This part locks a fly reel's spool onto its spindle and frees it when a thumb moves a stud. With the spool's flat 20.75 mm boss face as zero height, the spindle comes through on the axis, 5.95 mm across, with a groove 3.8 mm across from 0.2 mm below the face to 1.4 mm above it; a fixed screw shoulder of 3.34 mm stands 7 mm to one side, leaving 1.32 mm under its head, and the stud's 3.85 mm shank goes 7 mm to the other side, where it can travel 2.1 mm. The boss has an eye round the spindle, 7.7 mm across at its chamfered mouth. The spool may be pulled outward with 30 N, nothing may drag as it turns in the wet, and 300 are needed per year.

A flat lever is enough: it lies on the boss and its edge sits in the groove. I cut it by laser from 1.2 mm C260 brass sheet, ream the holes and tumble it.

At rest the edge is 2.3 mm from the axis. It hooks 0.7 mm under the spindle's head and stays 0.4 mm off the groove's bottom, so it does not rub. The full stroke turns the lever 8.5°, which moves the edge out to 3.3 mm and clears the head.

The bridge past the spindle is 1.8 mm wide. As a beam over the eye, with all the pull at its middle, it sees 30 × 7.7 / 4 / 0.43 = 134 MPa, which hard-rolled sheet carries.

The pivot hole is 3.4 mm and the stud's is 3.9 mm, with a gap for solder. Round lobes of 2.75 mm radius surround them and keep the 19.5 mm length within the boss.

The model, in FreeCAD:

```python
"""Latch lever."""

import math

import FreeCAD as App
import Part
from FreeCAD import Vector

EDGE_R = 0.5
LATCH_X, LOBE_R, LEVER_T, LEVER_CORNER = 7, 2.75, 1.2, 2.5
SHOULDER_X, SHOULDER_Y, BRIDGE_Y, THROAT_Y = 7, 5.3, 4.1, 1.4
CATCH_Y = 2.3
PIVOT_D = 3.4
STUD_HOLE_D = 3.9

inner, outer = LATCH_X - LOBE_R, LATCH_X + LOBE_R

# The flank arc leaves the lobe vertically and ends at the shoulder
flank_dx = outer - SHOULDER_X
flank_r = (flank_dx**2 + SHOULDER_Y**2) / (2 * flank_dx)
half_angle = math.asin(SHOULDER_Y / flank_r) / 2
flank_x = outer - flank_r + flank_r * math.cos(half_angle)
flank_y = flank_r * math.sin(half_angle)


def line(a, b):
    return Part.LineSegment(Vector(*a), Vector(*b)).toShape()


def arc(a, b, c):
    return Part.Arc(Vector(*a), Vector(*b), Vector(*c)).toShape()


def upright_edges(shape, y):
    return [
        e
        for e in shape.Edges
        if e.BoundBox.ZLength > LEVER_T / 2 and abs(e.CenterOfMass.y - y) < 1e-4
    ]


outline = Part.Wire([
    line((inner, THROAT_Y), (inner, 0)),
    arc((inner, 0), (LATCH_X, -LOBE_R), (outer, 0)),
    arc((outer, 0), (flank_x, flank_y), (SHOULDER_X, SHOULDER_Y)),
    arc((SHOULDER_X, SHOULDER_Y), (0, BRIDGE_Y), (-SHOULDER_X, SHOULDER_Y)),
    arc((-SHOULDER_X, SHOULDER_Y), (-flank_x, flank_y), (-outer, 0)),
    arc((-outer, 0), (-LATCH_X, -LOBE_R), (-inner, 0)),
    line((-inner, 0), (-inner, THROAT_Y)),
    arc((-inner, THROAT_Y), (0, CATCH_Y), (inner, THROAT_Y)),
])
lever = Part.Face(outline).extrude(Vector(0, 0, LEVER_T))

# Round the throat corners, then the shoulders
lever = lever.makeFillet(EDGE_R, upright_edges(lever, THROAT_Y))
lever = lever.makeFillet(LEVER_CORNER, upright_edges(lever, SHOULDER_Y))

for x, d in ((-LATCH_X, PIVOT_D), (LATCH_X, STUD_HOLE_D)):
    lever = lever.cut(Part.makeCylinder(d / 2, LEVER_T, Vector(x, 0, 0)))

result = lever
Part.show(result)
```
